Each side of a robot's forearm has an opening, one over the wrist's belt drive, the other over a bearing and cables, which stand lower. One cover design must close both sides, 600 pieces a year.

Datum: the forearm's flat rim is y = 0, outward positive; x runs forward from the wrist axis.
- The rim is about 154 mm long (x = −115 to 39) and 78 mm high, symmetrical about the x axis, with rounded ends.
- Threads M2.5, 7 mm deep, at x = 0 and −86, 35 mm above and below the axis.
- A soft gasket on the rim presses down to 0.4 mm.
- At x = 0 a round cap, Ø62, stands out to y = 1.5, its Ø49 middle and the heads of its screws to 4.5, and a Ø31.5 pulley to 16.7 with its shaft to 17.7.
- At x = −85.5 a second shaft reaches 17. A belt joins the two pulleys.
- People touch it and lean on it; dust and splashes must stay out. No screw head may stand proud.

The cover must clear a shaft 17.7 mm high and offer no edge to a hand. I make it a dome that rises 25 mm from the rim, cast in A356 with a 3.4 mm wall. Over the shaft's end that leaves more than 3 mm.

The shape is symmetrical about the long axis, so the same casting turned over fits the other side. Its rim is faced flat to press the gasket evenly.

Four bosses stand inside at the screws. The heads sit in milled pockets 4 mm above the rim, and the pockets run out to the edge where the dome is steep. With seats at 5.6 mm, the outer edges of the two front heads would stand about 0.3 mm proud of the dome; at 4 mm they lie about 0.2 mm inside it. An M2.5 × 10 screw then has 10 − 4 − 0.4 = 5.6 mm of thread.

The two front bosses would come within 0.3 mm of the round cap, too close for a cast surface, so a Ø63.6 relief, 2 mm deep, is milled there. It clears the cap by 0.8 mm all round.

Milling leaves the pockets and the faced rim with sharp edges, which a hand would meet. Each of these outer edges is therefore milled to a 0.3 mm chamfer, which the program notes but doesn't draw.

The part in CadQuery (millimetres):

```python
"""Forearm cover. Here the forearm's flat rim lies at y = 51, not at 0; x is as in the brief, and z runs up."""

import math
import cadquery as cq

FOREARM_X = 236
X, Y = cq.Vector(1, 0, 0), cq.Vector(0, 1, 0)
COVER_WALL = 3.4
GASKET_GAP = 0.4
CLEAR = 2.9
HEAD = 4.5  # ISO 4762: across
NECK_X, NECK_GAP, NECK_R = 88.5, 1, 37
ROOT_X = NECK_X + NECK_GAP - FOREARM_X
FORE_ROWS = [(ROOT_X, NECK_R, -NECK_R, NECK_R, 2, 2, 0), (-138, 38, -37, 37, 2.05, 2.05, 0), (-125, 44.5, -37.3, 37.3, 2.4, 2.4, 0), (-113, 53, -38.5, 38.5, 3.2, 3.2, 1.5),
             (-100, 62, -40, 40, 4.6, 4.6, 3), (-85, 68, -40.5, 40.5, 6, 6, 3.5), (-70, 68, -40.5, 40.5, 6, 6, 3.5), (0, 68, -40, 40, 6, 6, 3.5)]
FORE_RIDGE = [(-78, 0), (0, 0)]
FORE_COVER_RISE = 25

GAP = 38.5  # half the width between the cheeks
SEAM = 51  # half the width over the cheeks
FLANGE = 62
THREAD = 2.5
SCREWS = [(0, 35), (-86, 35), (-86, -35), (0, -35)]  # of the cover: x, z
SCREW_SEAT = 4  # the height of the head's seat


def smooth(rows, count):
    """Rows at even steps of their first column, on curves that pass through the given ones and never overshoot them."""
    steps = [b[0] - a[0] for a, b in zip(rows, rows[1:])]
    rates = [[(v - u) / h for u, v in zip(a, b)] for a, b, h in zip(rows, rows[1:], steps)]
    slopes = [rates[0], *([2 * p * q / (p + q) if p * q > 0 else 0 for p, q in zip(a, b)] for a, b in zip(rates, rates[1:])), rates[-1]]
    out = []
    for i in range(count):
        s, k = i * sum(steps) / (count - 1), 0
        while k < len(steps) - 1 and s > steps[k]:
            s, k = s - steps[k], k + 1
        t, h = s / steps[k], steps[k]
        out.append([(1 + 2 * t) * (1 - t) ** 2 * a + t * (1 - t) ** 2 * h * p + t * t * (3 - 2 * t) * b + t * t * (t - 1) * h * q
                    for a, b, p, q in zip(rows[k], rows[k + 1], slopes[k], slopes[k + 1])])
    return out


def arch(half, rise, slope):
    """A full, even bow over a chord of twice half, which leaves the chord at slope."""
    shoulder = max(half - rise / math.tan(math.radians(slope)), 0.3 * half)
    ways = [cq.Vector(u, v, 0) * 2.04 for u, v in ((half - shoulder, rise), (shoulder, 0), (half - shoulder, -rise))]
    points = [cq.Vector(-half, 0, 0), cq.Vector(0, rise, 0), cq.Vector(half, 0, 0)]
    return cq.Edge.makeSpline(points, tangents=ways, parameters=[0, 1, 2], scale=False)


def barrel_ended(sections):
    """A loft whose last section is swung half round the joint's axis."""
    body, last = cq.Solid.makeLoft(sections), cq.Face.makeFromWires(sections[-1])
    way = Y.cross(last.normalAt())
    halves = last.split(cq.Face.makePlane(400, 400, cq.Vector(0, 0, 0), way)).Faces()
    half = max(halves, key=lambda f: f.Center().dot(way))
    barrels = [cq.Solid.revolve(half, 180, cq.Vector(0, 0, 0), end) for end in (Y, Y * -1)]
    return body.fuse(max(barrels, key=lambda b: b.Center().x))


def oval(x, half, bottom, top, below, above, hollow):
    """A section across x, between an ellipse and a rectangle."""
    high, halves = (top - bottom) / 2, []
    for s in (1, -1):
        points = []
        for k in range(25):
            cos, sin = math.cos(math.pi * k / 24), math.sin(math.pi * k / 24)
            full = above if cos > 0 else below
            r = (abs(cos) ** full + abs(sin) ** full) ** (-1 / full)
            y = half * r * sin
            dip = hollow * math.cos(math.pi / 2 * min(y / GAP, 1)) ** 2
            points.append(cq.Vector(x, s * y, (top + bottom) / 2 + (high - dip) * r * cos))
        ways = [cq.Vector(0, s * end, 0) * (half * math.pi / 24) for end in (1, -1)]
        halves.append(cq.Edge.makeSpline(points, tangents=ways, parameters=list(range(25)), scale=False))
    return cq.Wire.assembleEdges(halves)


def forearm_skin():
    slab = cq.Solid.makeBox(800, 2 * SEAM, 800, cq.Vector(-400, -SEAM, -400))
    return barrel_ended([oval(*row) for row in smooth(FORE_ROWS, 22)]).intersect(slab).clean()


# The flat of the left cheek, on which gasket and cover lie.
seam_outline = cq.Workplane(obj=forearm_skin()).faces(">Y").val().outerWire()


def eased(loop, passes):
    for _ in range(passes):
        loop = [(loop[k - 1] + loop[k] * 2 + loop[(k + 1) % len(loop)]) * 0.25 for k in range(len(loop))]
    return loop


def spokes(count):
    """Points evenly round the seam, each with its root on the cover's ridge."""
    start, end = (cq.Vector(x, SEAM, z) for x, z in FORE_RIDGE)
    ridge = [start + (end - start) * (k / 200) for k in range(201)]
    points = [cq.Vector(p.x, SEAM, p.z) for p in seam_outline.positions([k / count for k in range(count)])]
    return list(zip(points, eased([min(ridge, key=lambda q: (q - p).Length) for p in points], count // 10)))


def pillow(rise, wall=0):
    """A cover's dome: contours that close in from the seam's outline on the ridge."""
    lines = [(p + (q - p).normalized() * wall, q) for p, q in spokes(64)]
    half = sum((p - q).Length for p, q in lines) / len(lines)
    bow = arch(half, rise - GASKET_GAP - wall, 85).positions([0.031 * k for k in range(16)])
    contours = []
    for v in bow:
        points = [q - (p - q) * (v.x / half) + Y * (GASKET_GAP + v.y) for p, q in lines]
        edge = cq.Edge.makeSpline(points, periodic=True, parameters=list(range(len(points) + 1)))
        contours.append(cq.Wire.assembleEdges([edge]))
    return cq.Workplane(obj=cq.Solid.makeLoft(contours))


room = pillow(FORE_COVER_RISE, COVER_WALL)
for x, z in SCREWS:  # bosses
    boss = cq.Solid.makeCone(2.4 * THREAD - 2.3, 2.4 * THREAD - 1.3, 30, cq.Vector(x, SEAM - 1, z), Y)
    room = room.cut(cq.Workplane(obj=boss))

cover = pillow(FORE_COVER_RISE).cut(room)

# A pocket for each screw's head, on its seat; where the cover is steep it runs out to the edge.
wide, run = HEAD + 0.9, 6
lines = spokes(200)
for x, z in SCREWS:
    screw = cq.Vector(x, SEAM, z)
    way = (screw - min(lines, key=lambda line: (line[0] - screw).Length)[1]).normalized()
    plane = cq.Plane(origin=screw + way * (run / 2) + Y * (GASKET_GAP + SCREW_SEAT), xDir=way, normal=Y)
    cover = cover.cut(cq.Workplane(plane).slot2D(wide + run, wide).extrude(30))

rim = cq.Workplane("XZ", origin=(0, SEAM + GASKET_GAP, 0))
screw_holes = rim.pushPoints(SCREWS).circle(CLEAR / 2).extrude(-8)
cap_room = rim.circle((FLANGE + 1.6) / 2).extrude(-2)  # room for the input cap; it cuts two bosses

result = cover.cut(screw_holes).cut(cap_room)
```
